This wall closes the electrical compartment of an autosampler and carries its connections. Outer face x 480 from the instrument's front; y left from the middle, z up from the bench, mm.
- Cover: inner faces y ±153.5, z 448.5; M3 screws at x 471.5, z 249/434, both sides.
- Base: floor z 11, M3 from below at x 469.5, y ±100; side walls to z 72, inner faces y ±151.85.
- Bottle tray: M3 at y −135/−51, z 155/193, its plate bearing down to z 149. Worst load 100 N downward, 81 behind the panel.
- Mains inlet: body 48 wide, 28 high, square-cornered, at (95, 70); M3 at z 50/90.
- Serial socket: shell 17 x 8.4 at (95, 290); M3 at y 82.5/107.5.
- Fan, 60 square, at (5, 385), M3 on a 50 square; air also passes low down. No finger may enter.
- Hose grommets, 16 mm holes: y −60/−30, z 30.
- Earthed through the chassis.
- 200 a year.

Nearly everything here is an opening or a thread in one flat wall, which suits laser-cut sheet: 1.5 mm galvanised steel, folded at both sides and at the foot. Left unpainted, it makes metal contact with the base for the earth.

The 17 mm side flanges take the cover's screws and stiffen the wall against the tray. The tray's moment is 100 x 81 = 8,100 N mm, so its two upper screws pull 8,100/44/2 = 92 N each. Twelve clinch nuts serve tray, inlet, cover and base, since their backs are out of reach or awkward to hold.

The flanges start at z 72.5, above the base's walls, and the wall below is narrower to stand between them.

Air passes through slots 4 mm wide, too narrow for a finger. Seven of 52 mm lie before the fan, about 1,430 mm² in all. Nine of 70 mm low down give 2,490 mm², so the fan's own grille is the tighter of the two. The inlet's cut-out leaves 0.2 mm a side. Its corners have a radius of 0.5 mm, which clears the body's square ones by 0.08 mm; a radius of 1 mm would overlap them by 0.13 mm.

The part in CadQuery (millimetres):

```python
"""Rear panel."""

import cadquery as cq

T = 1.5  # the sheet; bends at an inside radius of one thickness
DEPTH, HALF, TOP, FOOT = 480, 155, 450, 8
INNER, FLOOR, PAINT = HALF - T, FOOT + 2 * T, 0.15
NEST = INNER - PAINT  # leaves room for the powder coat inside the cover
SCREW_X = [31.5 + 110 * i for i in range(5)]
SCREW_Z = (249, 434)
M3_HOLE = 3.4
CLINCH_HOLE = 4.2
TRAY_H = 20
TRAY_Y = -93
TRAY_Z = 164
PAN_TOP = 72
LIP = 17
GROMMET_HOLE = 16

# Places on the rear face, as (y, z)
INLET, SERIAL, FAN = (95, 70), (95, 290), (5, 385)
TRAY_SCREWS = [(TRAY_Y + y, TRAY_Z + z) for y in (-42, 42) for z in (-9, TRAY_H + 9)]
INLET_SCREWS = [(INLET[0], INLET[1] + z) for z in (-20, 20)]
SERIAL_SCREWS = [(SERIAL[0] + y, SERIAL[1]) for y in (-12.5, 12.5)]
FAN_SCREWS = [(FAN[0] + y, FAN[1] + z) for y in (-25, 25) for z in (-25, 25)]
REAR_GROMMETS = [(y, 30) for y in (-60, -30)]

# Rear wall with its two side lips
sides = (
    cq.Workplane("XY", origin=(0, 0, PAN_TOP + 0.5))
    .moveTo(DEPTH - LIP, -NEST)
    .lineTo(DEPTH - 2 * T, -NEST)
    .tangentArcPoint((2 * T, 2 * T))
    .lineTo(DEPTH, NEST - 2 * T)
    .tangentArcPoint((-2 * T, 2 * T))
    .lineTo(DEPTH - LIP, NEST)
    .lineTo(DEPTH - LIP, NEST - T)
    .lineTo(DEPTH - 2 * T, NEST - T)
    .tangentArcPoint((T, -T))
    .lineTo(DEPTH - T, -NEST + 2 * T)
    .tangentArcPoint((-T, -T))
    .lineTo(DEPTH - LIP, -NEST + T)
    .close()
    .extrude(TOP - 5 - PAN_TOP - 0.5)
)

# Rear wall with its bottom lip
bottom = (
    cq.Workplane("XZ")
    .moveTo(DEPTH - LIP, FLOOR)
    .lineTo(DEPTH - 2 * T, FLOOR)
    .tangentArcPoint((2 * T, 2 * T))
    .lineTo(DEPTH, TOP - 2)
    .lineTo(DEPTH - T, TOP - 2)
    .lineTo(DEPTH - T, FLOOR + 2 * T)
    .tangentArcPoint((-T, -T))
    .lineTo(DEPTH - LIP, FLOOR + T)
    .close()
    .extrude(NEST - 2 * T, both=True)
)

panel = sides.union(bottom)

# Connector openings and vents
for place, size, corner_r in ((INLET, (48.4, 28.4), 0.5), (SERIAL, (19, 10.5), 1)):  # the inlet's body has square corners
    opening = (
        cq.Workplane("YZ", origin=(DEPTH - T, 0, 0))
        .center(*place)
        .rect(*size)
        .extrude(T)
        .edges("|X").fillet(corner_r)
    )
    panel = panel.cut(opening)

for place, count, length in ((FAN, 7, 52), ((FAN[0], 130), 9, 70)):
    vents = (
        cq.Workplane("YZ", origin=(DEPTH - T, 0, 0))
        .center(*place)
        .rarray(1, 6.5, 1, count)
        .slot2D(length, 4)
        .extrude(T)
    )
    panel = panel.cut(vents)

# Holes in the rear wall
for places, d in (
    (TRAY_SCREWS + INLET_SCREWS, CLINCH_HOLE),
    (FAN_SCREWS + SERIAL_SCREWS, M3_HOLE),
    (REAR_GROMMETS, GROMMET_HOLE),
):
    holes = cq.Workplane("YZ", origin=(DEPTH - T, 0, 0)).pushPoints(places).circle(d / 2).extrude(T)
    panel = panel.cut(holes)

# Clinch nut holes in the side and bottom lips
side_holes = (
    cq.Workplane("XZ")
    .pushPoints([(SCREW_X[-1], z) for z in SCREW_Z])
    .circle(CLINCH_HOLE / 2)
    .extrude(HALF, both=True)
)
under_holes = (
    cq.Workplane("XY", origin=(0, 0, FOOT))
    .pushPoints([(SCREW_X[-1] - 2, y) for y in (-100, 100)])
    .circle(CLINCH_HOLE / 2)
    .extrude(6)
)
panel = panel.cut(side_holes).cut(under_holes)

result = panel
```
